- What it does: closes the inner side of a hair straightener's moving arm, from the heated plate back to the hinge, and keeps hair off the plate's end.
- Datum: hinge axis; x toward the cord, z from the plate's working face into the arm.
- Shell opening, measured at the rim: 38 wide at the head up to x −124, narrowing in an S-curve to 24 at x −105, and 23.5 where the rim is at z 6.2; it narrows further into the arm. Rim at z 3.5 up to x −123, z 2 from −120.5 to −96, z 6.2 from −89.
- Screw bosses for 2.2 mm countersunk screws end at z 3.5 at (−113.5, ±9) and z 7.7 at (−28, 0).
- Plate: ends at x −128, up to 232 °C, grows 0.5 in length and moves 0.5 back in use. Its carrier's tab, 18 wide, reaches x −125.5 and must be stopped at z 8 against light cushions.
- Two 1.7 mm wires leave the plate and cross to the other arm near x −17.
- Hinge parts begin at x −10.
- Needed: 200,000 a year.

Next to a 232 °C plate the cover needs PPS-GF40. It is injection moulded, 1.5 mm thick, and follows the rim's steps so that it lies flush, with a 0.15 mm seam along both sides.

A wall rises at x −127.5, 0.5 mm from the cold plate, which leaves room for its growth. The wall's top, at z 8, stops the carrier's tab. A 14 mm notch in it lets the wires through and still leaves 2 mm of wall under each side of the 18 mm tab.

In front of the wall's foot a rounded bar, 3 mm thick and 36.4 mm wide, covers the plate's end. It stops 0.8 mm short of the working face, so it stays behind the plate even when the plate has moved back 0.5 mm.

At the hinge end an 8 mm wide slot, open to the rear, lets the wires swing with the arm. Three countersunk holes take the screws.

CAD program (FreeCAD, mm):

```python
"""Lower cover."""

from math import radians, tan

import FreeCAD as App
import Part
from FreeCAD import Vector

NOSE_X, REAR_X, CROWN = -243.5, 13, 15
NOSE_ROUND = 11
REAR_ROUND = 5
HEAD_HALF, HANDLE_HALF, SHOULDER = 21, 14, (-124, -105)
HEAD_FULL, HANDLE_FULL = 2.7, 3.3  # powers of the crowned sections
HEAD_RIM, NECK_RIM, HANDLE_RIM = 3.5, 2, 6.2
HEAD_STEP, HANDLE_STEP = (-123, -120.5), (-96, -89)
WALL, COVER, SEAM, DRAFT = 2, 1.5, 0.15, 1
NECK_SCREWS = [(-113.5, -9), (-113.5, 9)]
LOWER_SCREW = [(-28, 0)]
CLEAR_D = 2.4
SINK_D = 4.4
PLATE_X = -178
PLATE_L = 100
PLATE_W = 38
ROOF_Z = 8
END_GAP = 0.5
POCKET_END = PLATE_X + PLATE_L / 2 + END_GAP
LOWER_COVER_END = -10


def dome(inset=0.0):
    """An arm's outer form, or the form that lies so far inside it: a loft through plan views."""
    plans = []
    for rise in (-0.3, 0, 0.25, 0.5, 0.7, 0.85, 0.94, 0.98, 0.997):
        height = rise * (CROWN - inset - NECK_RIM)
        full = lambda power: (1 - max(rise, 0) ** power) ** (1 / power)
        lean = height * tan(radians(DRAFT))
        head = (HEAD_HALF - inset) * full(HEAD_FULL) - lean
        handle = (HANDLE_HALF - inset) * full(HANDLE_FULL) - lean
        nose = NOSE_X + inset + (NOSE_ROUND - inset) * (1 - full(2.4)) + lean
        rear = REAR_X - inset - (REAR_ROUND - inset) * (1 - full(3)) - lean
        a, b, (s0, s1) = 0.62 * head, 0.62 * handle, SHOULDER
        # the front and the back each run smoothly from one side to the other
        front = [(nose + a, head), (nose + 0.65 * a, head), (nose, 0.55 * head)]
        front = [(x, -y) for x, y in front] + front[::-1]
        neck = [(s0, head), (s0 + 10, head), (s1 - 12, handle), (s1, handle)]
        back = [(rear - b, handle), (rear - 0.5 * b, handle), (rear, 0.6 * handle)]
        back = back + [(x, -y) for x, y in back[::-1]]
        neck2 = [(x, -y) for x, y in neck[::-1]]
        curves = [
            [Vector(x, y, NECK_RIM + height) for x, y in curve]
            for curve in (front, neck, back, neck2)
        ]
        edges = []
        for poles, following in zip(curves, curves[1:] + curves[:1]):
            mults, knots = ([4, 4], [0.0, 1.0]) if len(poles) == 4 else ([4, 2, 4], [0.0, 1.0, 2.0])
            spline = Part.BSplineCurve()
            spline.buildFromPolesMultsKnots(poles, mults, knots, False, 3)
            edges += [spline.toShape(), Part.makeLine(poles[-1], following[0])]
        plans.append(Part.Wire(edges))
    return Part.makeLoft(plans, True, False, False, 8)


def side_profile(points):
    """Solid with this side view (x, z), 30 mm to each side of the middle."""
    outline = Part.makePolygon([Vector(x, -30, z) for x, z in points + points[:1]])
    return Part.Face(outline).extrude(Vector(0, 60, 0))


def rounded_rect(x, length, width, radius, z):
    """Wire of a rectangle with round corners, centred on (x, 0)."""
    dx, dy = length / 2 - radius, width / 2 - radius
    corners = [(dx, dy), (-dx, dy), (-dx, -dy), (dx, -dy)]
    arcs = [
        Part.makeCircle(radius, Vector(x + cx, cy, z), Vector(0, 0, 1), 90 * i, 90 * i + 90)
        for i, (cx, cy) in enumerate(corners)
    ]
    edges = []
    for arc, following in zip(arcs, arcs[1:] + arcs[:1]):
        edges += [arc, Part.makeLine(arc.Vertexes[-1].Point, following.Vertexes[0].Point)]
    return Part.Wire(edges)


# Side view of the rim that the cover lies in
rim = [
    (POCKET_END, HEAD_RIM),
    (HEAD_STEP[0], HEAD_RIM),
    (HEAD_STEP[1], NECK_RIM),
    (HANDLE_STEP[0], NECK_RIM),
    (HANDLE_STEP[1], HANDLE_RIM),
    (LOWER_COVER_END, HANDLE_RIM),
]
plate = side_profile(rim + [(x, z + COVER) for x, z in rim[::-1]])
end_wall = side_profile([
    (POCKET_END, HEAD_RIM),
    (POCKET_END + 1.5, HEAD_RIM),
    (POCKET_END + 1.3, ROOF_Z),
    (POCKET_END + 0.06, ROOF_Z),
])

# The rounded bar that guards the plate's rear end
bar_lean = 2.7 * tan(radians(DRAFT))
end_bar = Part.makeLoft(
    [
        rounded_rect(POCKET_END + 1.5, 3, PLATE_W - 1.6, 1.4, HEAD_RIM),
        rounded_rect(
            POCKET_END + 1.5,
            3 - 2 * bar_lean,
            PLATE_W - 1.6 - 2 * bar_lean,
            1.4 - bar_lean,
            HEAD_RIM - 2.7,
        ),
    ],
    True,
    True,
)
bar_bottom = min(end_bar.Faces, key=lambda face: face.CenterOfMass.z)
end_bar = end_bar.makeFillet(1.1, bar_bottom.Edges)

cover = plate.fuse(end_wall)

# wire notch
cover = cover.cut(
    Part.makeBox(
        3, 14, CROWN - HEAD_RIM - COVER, Vector(POCKET_END + 0.5 - 1.5, -7, HEAD_RIM + COVER)
    )
)

# notch for the wires
notch = Part.makeBox(25, 8, CROWN, Vector(LOWER_COVER_END - 12.5, -4, 0))
upright = [e for e in notch.Edges if abs(e.Vertexes[0].Z - e.Vertexes[1].Z) > 1]
cover = cover.cut(notch.makeFillet(2, upright))

cover = cover.removeSplitter().common(dome(WALL + SEAM)).fuse(end_bar)

# countersinks, flush with the outer faces
for screws, z in ((NECK_SCREWS, NECK_RIM), (LOWER_SCREW, HANDLE_RIM)):
    for x, y in screws:
        cover = cover.cut(Part.makeCone(SINK_D / 2, 0, SINK_D / 2, Vector(x, y, z)))
        cover = cover.cut(Part.makeCylinder(CLEAR_D / 2, CROWN, Vector(x, y, z)))

result = cover
Part.show(result)
```
